- Two white LED strips light protein gels for a camera. This part covers one strip, so that the gel sees an even band of light and not separate points.
- Datum: the middle of the LED board, which is 185 × 18 mm and carries 21 LEDs.
- Two spacers stand on the board, 74 mm to either side of the datum. They are 6 mm in diameter and 8 mm high, and an M3 screw runs through each. The part rests on them.
- A cable plug sits at one end of the board, beyond the spacer, and has to stay reachable.
- No load but its own weight. Rooms are at 10 to 35 °C.
- It hangs about 140 mm above the sample, away from the surfaces that are wiped with ethanol.
- 1600 a year, two per instrument.

Opal acrylic scatters the light of the LEDs, and the 8 mm gap lets neighbouring beams spread before they reach it. The part is a flat strip, 160 × 18 × 2 mm. Laser cutting suits it, since 1600 a year of a plain outline needs no mould.

It is as wide as the board, so no LED shows past its long edges. Its length is the 148 mm between the screws plus 6 mm at each end, which covers the spacers and leaves 12.5 mm of board bare for the plug. Both ends are alike, so it cannot be fitted the wrong way round.

The holes are 3.2 mm for M3 screws. At 160 × 18 × 2 mm × 1.19 g/cm³ = 7 g, two screws hold it easily. Acrylic crazes in ethanol, but none is used up here.

CAD program (build123d, mm):

```python
"""Diffuser. The origin is 8 mm above the middle of the LED board's face, where the part rests on its spacers; z points away from the LEDs."""

from build123d import *

SIDES = (-1, 1)
CUT = Mode.SUBTRACT
UNDER = (Align.CENTER, Align.CENTER, Align.MAX)
STRIP = (185, 18)
STRIP_HOLES = 74
DIFFUSER_T = 2


def below(seats, depth):
    return [seat * Pos(0, 0, -depth) for seat in seats]


def plate(w, h, t, r=0, z=0, draft=0):
    with BuildPart() as slab:
        with BuildSketch(Plane.XY.offset(z)):
            RectangleRounded(w, h, r) if r else Rectangle(w, h)
        extrude(amount=t, taper=draft)
    return slab.part


def drill(seats, d, depth=8):
    with Locations(*seats):
        Cylinder(d / 2, depth, align=UNDER, mode=CUT)


w = 2 * STRIP_HOLES + 12
h = STRIP[1]
t = DIFFUSER_T
r = 2
holes = [Pos(s * STRIP_HOLES, 0) for s in SIDES]

with BuildPart() as sheet:
    add(plate(w, h, t, r))
    drill(below(holes, -t), 3.2)

result = sheet.part
```
